One link of a robot's track; 78 of them close a loop, and the same link should serve left and right. 468,000 a year.

Datum: the link's own pin axis, x = z = 0; next pin at x = 8.2; y inward from the outer edge; +z toward the floor, which lies at z = 3.6.
- Pin: 1.2 mm shank, 44.2 mm under a 2 mm head 0.5 mm high, with a 1.45 mm neck 2.5 mm long. It enters from the outer edge, must not stand out at either edge, and is punched out from the inner.
- Sprocket teeth at y = 0.5 to 2.7 and 31.3 to 33.5, with seats of 2 mm radius.
- Wheel tyres run at z = −1.9, over y = 2.5 to 7 and 26 to 35. Between the wheel's discs, y = 8.2 to 24.8 is free for guiding.
- Hinge: 18° toward the wheels, as the track wraps round them; nearly straight the other way.
- Pull: 35.5 N. Grit, no lubricant.

Hinges that run dry in grit call for acetal, which is tough and slides well on steel. A 3.8 mm barrel spans the link and is what the teeth push: its end stands free for the outer ring, and a 3.2 mm window lets in the other.

Four tongues reach into pockets in the next link, with 0.2 mm of play. They are 17.6 mm wide together, so stall presses on the pin at 35.5 / (17.6 × 1.2) = 1.7 MPa.

The shank slides in bores of 1.3 and 1.4 mm. Only the neck is tight, in a 1.4 mm seat, so the pin comes out with a light punch. The bores are shifted by their play, so a pulled track keeps its 8.2 mm pitch.

Two horns, 5 mm high and tapered, run between the wheel's discs. A cross bar reaches the floor. The link works facing either way, so one mould does both sides. The mould parts on the plane of the pins, and two slides core the bores.

The model, in FreeCAD:

```python
"""Track link."""

import math
import FreeCAD as App
import Part
from FreeCAD import Vector

WHEEL_D = 50
AXLE_Z = 30.5
PITCH = 8.2
TRACK_W = 45
KNUCKLE_R, TONGUE_R, HINGE_PLAY = 1.9, 1.6, 0.2
BAR_TOP = AXLE_Z - WHEEL_D / 2 - KNUCKLE_R
BAR_W, BAR_FOOT_W, BAR_END_R, BAR_END_L = 2.2, 2.6, 4.5, 4
BAR_GROOVE_W, BAR_GROOVE = 0.8, [(1.1, 2), (3.4, 3)]  # in the bar's curved end: (y, z) of its floor
BAR_NOTCHES, BAR_NOTCH_W, BAR_NOTCH_DEPTH = (13.5, 24.5, 35.5), 1.2, 0.8
SOLE_FROM = 3.3  # it ties the driven end of the barrel to the link
TONGUES = [(4.8, 9), (14, 19), (25.5, 29.7), (38.3, 42.5)]
WINDOW = (30.8, 34)  # for the inner ring of teeth
RIB_TOP, RIB_T, RIB_SPLAY, CROSS_RIB_X = 2.6, 0.8, 1.1, 3
CLEAT_Y, CLEAT_L, CLEAT_W = 35.9, 3.4, 1.3
HORN_YS, HORN_H, HORN_FOOT, HORN_TIP = (9.6, 23.2), 5, (4, 1.8), (1.4, 1)
EDGE_LUG_Y, EDGE_LUG_H, EDGE_LUG_FOOT, EDGE_LUG_TIP = 44, 1.8, (4, 1), (3.6, 0.8)
PIN_SINK_D = 2.2
PIN_SINK = 0.6
PIN_D = 1.2
PIN_SEAT_D, BARREL_BORE, TONGUE_BORE = 1.4, 1.3, 1.4  # the shank slides through all three, and only the neck is pressed
BARREL_SHIFT, TONGUE_SHIFT = ((bore - PIN_D) / 2 - 0.01 for bore in (BARREL_BORE, TONGUE_BORE))


def across(y):
    """A link's side view at y; an extrusion by a negative amount runs inward."""
    return App.Placement(Vector(0, y, 0), App.Rotation(Vector(1, 0, 0), 90)).toMatrix()


def rod(x, radius, length):
    """A cylinder across the link, from its outer edge inward."""
    return Part.makeCylinder(radius, length, Vector(x, 0, -length)).transformed(across(0))


def polygon(points):
    """A closed wire through the points."""
    return Part.makePolygon(points + points[:1])


def rectangle(x, y, z, width, length):
    """A level rectangle, centred on x and y."""
    return polygon([Vector(x + i * width / 2, y + j * length / 2, z) for i, j in ((-1, -1), (1, -1), (1, 1), (-1, 1))])


pocket = TONGUE_R + HINGE_PLAY
sole_end = PITCH - KNUCKLE_R - HINGE_PLAY
crotch, tip = KNUCKLE_R + RIB_T, PITCH - BAR_FOOT_W / 2 - HINGE_PLAY
inset = RIB_T + RIB_SPLAY * (1 - crotch / tip)

# The cross bar, with its notches and its grooved end
profile = polygon([
    Vector(-BAR_FOOT_W / 2, 0, 0),
    Vector(BAR_FOOT_W / 2, 0, 0),
    Vector(BAR_W / 2, BAR_TOP, 0),
    Vector(-BAR_W / 2, BAR_TOP, 0),
])
bar = Part.Face(profile).extrude(Vector(0, 0, -TRACK_W)).transformed(across(0))

sweep = math.asin(BAR_END_L / BAR_END_R)
low, middle, high = [
    Vector(-KNUCKLE_R, BAR_END_L - BAR_END_R * math.sin(a), BAR_TOP - BAR_END_R + BAR_END_R * math.cos(a))
    for a in (sweep, sweep / 2, 0)
]
corner = Vector(-KNUCKLE_R, 0, BAR_TOP)
profile = Part.Wire([
    Part.Arc(low, middle, high).toShape(),
    Part.LineSegment(high, corner).toShape(),
    Part.LineSegment(corner, low).toShape(),
])
bar = bar.cut(Part.Face(profile).extrude(Vector(2 * KNUCKLE_R, 0, 0)))
for y in BAR_NOTCHES:
    bar = bar.cut(Part.makeBox(2 * KNUCKLE_R, BAR_NOTCH_W, 2 * BAR_NOTCH_DEPTH,
                               Vector(-KNUCKLE_R, y - BAR_NOTCH_W / 2, BAR_TOP - BAR_NOTCH_DEPTH)))

groove = BAR_GROOVE + [(y, BAR_TOP) for y, _ in BAR_GROOVE[::-1]]
profile = polygon([Vector(-BAR_GROOVE_W / 2, y, z) for y, z in groove])
bar = bar.cut(Part.Face(profile).extrude(Vector(BAR_GROOVE_W, 0, 0)))

# The barrel that the sprocket drives
parts = [rod(0, KNUCKLE_R, TRACK_W)]

# The sole that the wheels run on, each side of the window
for start, end in ((SOLE_FROM, WINDOW[0]), (WINDOW[1], TRACK_W)):
    parts.append(Part.makeBox(sole_end, end - start, KNUCKLE_R, Vector(0, start, -KNUCKLE_R)))

# Tongues that reach under the next link's bar, each with two splayed ribs
for start, end in TONGUES:
    back, top, bottom = Vector(PITCH - TONGUE_R, 0, 0), Vector(PITCH, TONGUE_R, 0), Vector(PITCH, -TONGUE_R, 0)
    profile = Part.Wire([
        Part.Arc(back, top, bottom).toShape(),
        Part.LineSegment(bottom, Vector(sole_end, -TONGUE_R, 0)).toShape(),
        Part.LineSegment(Vector(sole_end, -TONGUE_R, 0), Vector(sole_end, 0, 0)).toShape(),
        Part.LineSegment(Vector(sole_end, 0, 0), back).toShape(),
    ])
    parts.append(Part.Face(profile).extrude(Vector(0, 0, start - end)).transformed(across(start)))
    ribs = polygon([
        Vector(0, start + RIB_SPLAY, 0),
        Vector(tip, start, 0),
        Vector(tip, start + RIB_T, 0),
        Vector(crotch, start + inset, 0),
        Vector(crotch, end - inset, 0),
        Vector(tip, end - RIB_T, 0),
        Vector(tip, end, 0),
        Vector(0, end - RIB_SPLAY, 0),
    ])
    parts.append(Part.Face(ribs).extrude(Vector(0, 0, RIB_TOP)))

# Cross ribs between the tongues, the cleat beside the window, and the rib along the inner edge
for (_, start), (end, _) in zip(TONGUES[:2], TONGUES[1:]):
    parts.append(Part.makeBox(RIB_T, end - start + 2 * RIB_SPLAY, RIB_TOP,
                              Vector(CROSS_RIB_X - RIB_T / 2, start - RIB_SPLAY, 0)))
parts.append(Part.makeBox(CLEAT_W, CLEAT_L, RIB_TOP, Vector(PITCH / 2 - CLEAT_W / 2, CLEAT_Y - CLEAT_L / 2, 0)))
parts.append(Part.makeBox(sole_end, RIB_T, RIB_TOP, Vector(0, TRACK_W - RIB_T, 0)))
link = bar.fuse(parts).removeSplitter()

# Pockets for the tongues of the link before
flare = 2 * (pocket + KNUCKLE_R) * math.tan(math.radians(1))
for start, end in TONGUES:
    y, width, length = (start + end) / 2, 2 * KNUCKLE_R, end - start + 2 * HINGE_PLAY
    link = link.cut(Part.makeLoft([
        rectangle(0, y, pocket, width, length),
        rectangle(0, y, -KNUCKLE_R, width + flare, length + flare),
    ], True, True))

# Guide horns, and the low lug under the inner edge
for y, height, foot, top in [*((y, HORN_H, HORN_FOOT, HORN_TIP) for y in HORN_YS), (EDGE_LUG_Y, EDGE_LUG_H, EDGE_LUG_FOOT, EDGE_LUG_TIP)]:
    horn = Part.makeLoft([rectangle(PITCH / 2, y, -KNUCKLE_R - drop, *size) for drop, size in ((0, foot), (height, top))], True, True)
    link = link.fuse(horn)
link = link.removeSplitter()

# Pin bores. The pin goes in from the outer edge, and a 1 mm punch drives it out from the inner
link = link.cut(rod(BARREL_SHIFT, BARREL_BORE / 2, TRACK_W))
link = link.cut(rod(PITCH - TONGUE_SHIFT, TONGUE_BORE / 2, TRACK_W))
link = link.cut(rod(0, PIN_SEAT_D / 2, TONGUES[0][0]))
link = link.cut(rod(0, PIN_SINK_D / 2, PIN_SINK))

result = link
Part.show(result)
```
